The top of a small robot's head: it covers the tilt servo and camera leads, and gives the robot its look.

- Datum: tilt axis, running sideways. y rearward, z up.
- Seat: a flat flange, top at z 32.5, 18 mm wide, with 2.2 mm holes at x ±5, y 14. Screws come from below through 1.5 mm.
- Under it: a servo within x ±18, y ±10, up to z 30. Leads pass beside the flange up to z 38.5.
- Camera: lens front at y −25, z 14, looking forward. Its housing reaches z 23.
- Neck fork: ends of 10.7 mm radius about the axis, at x ±22 to ±27. The head tilts 25° up and 50° down past them.
- Load: the robot may lie on it, 24 N, and topples onto carpet.
- 100 a year, in a dark painted finish.

A closed, curved shell at 100 a year suits sintered PA12: no mould, and the shape is free. It is painted afterwards. The wall is 1.6 mm in the crown and the sides, but only about 1.25 mm in the overhanging tail and 1.1 mm along the crown's rounded rear edge, which sintering can still build.

In plan the shell is egg-shaped, about 71 × 52 mm, full at the brow and narrow at the tail. A shallow crown tops out at z 42, high enough for the leads beneath it. The brow slopes down 25° toward the front.

The lower rim is one plane, 15° off level. At the front it is at z 21.6, well above the lens; at the tail it drops below 6 and hides the upper part of the servo. It passes 13.5 mm from the tilt axis, so the fork's 10.7 mm ends stay clear at any tilt.

Two 5.4 mm posts hang from the crown onto the flange, with 1.6 mm pilot holes for tapping screws. Straight down, they take the 24 N at under 1 MPa. On the crown's front edge, 28 mm ahead of them, it bends them at about 22 MPa, roughly half of what sintered PA12 bears. The 1.6 mm crown round the posts' roots is strained harder than the posts: each turns it with 336 N·mm, which makes at least 0.95 × 336 / (2.7 × 1.6²) = 46 MPa, nearly all that the material bears. The crown must grow outward to 2.4 mm, clear of the leads, which more than halves this. Toppling is to be tested, and so is 24 N on that edge.

The part in CadQuery (millimetres):

```python
"""Helmet."""

import math
import cadquery as cq

T = 1.52  # bracket sheet
WALL = 1.6  # covers
PILOT, PILOT_DEPTH, BOSS = 1.6, 5.2, 5.4  # for 2 mm tapping screws
HEAD_TOP = 31
HELMET_SCREWS = [(-5, 14), (5, 14)]
HELMET_ROWS = [  # z, front, rear, half width
    (3, -29, 30, 26), (12, -29, 33, 26), (21, -28.5, 36.5, 26), (28, -26.5, 39.5, 25.5),
    (34, -23, 42, 24.5), (38.5, -19, 43, 23), (43, -13.5, 43, 20.5)]
HELMET_WIDEST, HELMET_RIM, HELMET_SLOPE = -2, 14, 15
CROWN_Y, CROWN_Z, CROWN_R = 18, 42, 210
BROW_Y, BROW_Z, BROW_SLOPE = -14, 39.5, 25


def helmet_body(inset):
    """Egg-shaped in plan, full at the brow and pointed at the tail, under a shallow crown."""
    rows = []
    for z, front, rear, half in HELMET_ROWS:
        widest = max(HELMET_WIDEST, front + 16)
        points = []
        for k in range(20):
            s, c = math.sin(k * math.pi / 10), math.cos(k * math.pi / 10)
            reach, fullness = (rear - inset - widest, 1.85) if c > 0 else (widest - front - inset, 2.5)
            points.append(cq.Vector(
                (half - inset) * math.copysign(abs(s) ** (2 / fullness), s),
                widest + reach * math.copysign(abs(c) ** (2 / fullness), c),
                z - inset / 3))
        outline = cq.Edge.makeSpline(points, periodic=True, parameters=list(range(21)))
        rows.append(cq.Wire.assembleEdges([outline]))
    crown = cq.Workplane("YZ", origin=(0, CROWN_Y, CROWN_Z - CROWN_R)).sphere(CROWN_R - inset)
    above_brow = (
        cq.Workplane("XY", origin=(0, BROW_Y, BROW_Z))
        .transformed(rotate=(BROW_SLOPE, 0, 0))
        .workplane(offset=-inset)
        .rect(200, 200)
        .extrude(100)
    )
    return cq.Workplane(obj=cq.Solid.makeLoft(rows)).intersect(crown).cut(above_brow)


seat = HEAD_TOP + T
screws = cq.Workplane("XY", origin=(0, 0, seat)).pushPoints(HELMET_SCREWS)
bosses = screws.circle(BOSS / 2).extrude(20)
pilots = screws.circle(PILOT / 2).extrude(PILOT_DEPTH)
below_rim = (
    cq.Workplane("XY", origin=(0, 0, HELMET_RIM))
    .transformed(rotate=(-HELMET_SLOPE, 0, 0))
    .rect(200, 200)
    .extrude(-100)
)

helmet = (
    helmet_body(0)
    .faces("%SPHERE or (%PLANE and (not <Z))")  # crown and brow
    .edges()
    .fillet(3)
    .cut(helmet_body(WALL).cut(bosses))
    .cut(below_rim)
    .cut(pilots)
)

result = helmet
```
